An acoustic modem, 130 mm across and 4.4 kg, stands on this seat in the back of a flooded vehicle; a second one hangs at the keel on an identical seat. With two vehicles built a year, that makes four seats a year.

All positions are from the modem's axis. The modem's base has four M5 threads on a 90 mm circle, on the diagonals, and a socket at (0, 30) for a 15 mm plug. The socket is 14 mm across and stands 8 mm out of the base. The seat rests on four titanium posts with M5 threads at (±40, ±74). On the back only, a wire guard stands on four M5 threaded legs at (±76, ±76), held by nuts on both faces, and a switch sensor with an M6 thread sits at (−72, 50).

The foam leaves a well 172 mm square. In a crane snatch the modem weighs 86 N. The metal round it is titanium, except for the guard and its nuts, which are stainless steel 316. Everything is in seawater down to 6,000 m.

One flat plate can reach every interface. It is laser cut from 5 mm titanium grade 2, the same metal as the posts, then drilled. The guard's stainless steel lies close to titanium in the galvanic series, but seawater can pit it in the crevices under its nuts, so these should be looked at between dives. With 86 N on it, strength isn't in question; the thickness gives the switch sensor's M6 thread five turns.

The guard's legs set the size. At 168 mm square, the plate has 8 mm of metal beyond their centres and stays 2 mm clear of the foam on each side. The post screws lie outside the modem's edge, so the modem can be bolted to its seat on the bench and the pair then set down on the posts.

A 24 mm hole at (0, 30) passes the modem's socket, and the plug goes on behind the seat. Its twin at (0, −30) lets the modem be mounted half a turn round. The keel's seat leaves the guard and sensor holes empty, so one drawing serves both places.

The part in CadQuery (millimetres):

```python
"""Modem seat."""

import math
import cadquery as cq

LEG_AT = 76
PLATE = 5
SEAT_SIDE = 168
SEAT_POST = (40, 74)
MODEM_PCD, MODEM_SOCKET = 90, 30
SWITCH_KEY_AT = (-72, 50)
M5_CLEAR, M6_TAPPED = 5.5, 6
SIDES = (1, -1)


def polar(r, angle):
    return r * math.cos(math.radians(angle)), r * math.sin(math.radians(angle))


def ring(count, pcd, start=0):
    return [polar(pcd / 2, start + 360 * k / count) for k in range(count)]


def corners(a, b):
    return [(i * a, j * b) for i in SIDES for j in SIDES]


def make_modem_seat():
    return (
        cq.Workplane("XY")
        .rect(SEAT_SIDE, SEAT_SIDE)
        .extrude(PLATE)
        .edges("|Z")
        .fillet(8)
        .faces(">Z")
        .workplane(origin=(0, 0, PLATE))
        .pushPoints([(0, MODEM_SOCKET), (0, -MODEM_SOCKET)])
        .hole(2 * 12)
        .faces(">Z")
        .workplane(origin=(0, 0, PLATE))
        .pushPoints(corners(*SEAT_POST) + corners(LEG_AT, LEG_AT) + ring(4, MODEM_PCD, 45))
        .hole(M5_CLEAR)
        .faces(">Z")
        .workplane(origin=(0, 0, PLATE))
        .pushPoints([SWITCH_KEY_AT])
        .hole(M6_TAPPED)
    )


result = make_modem_seat()
```
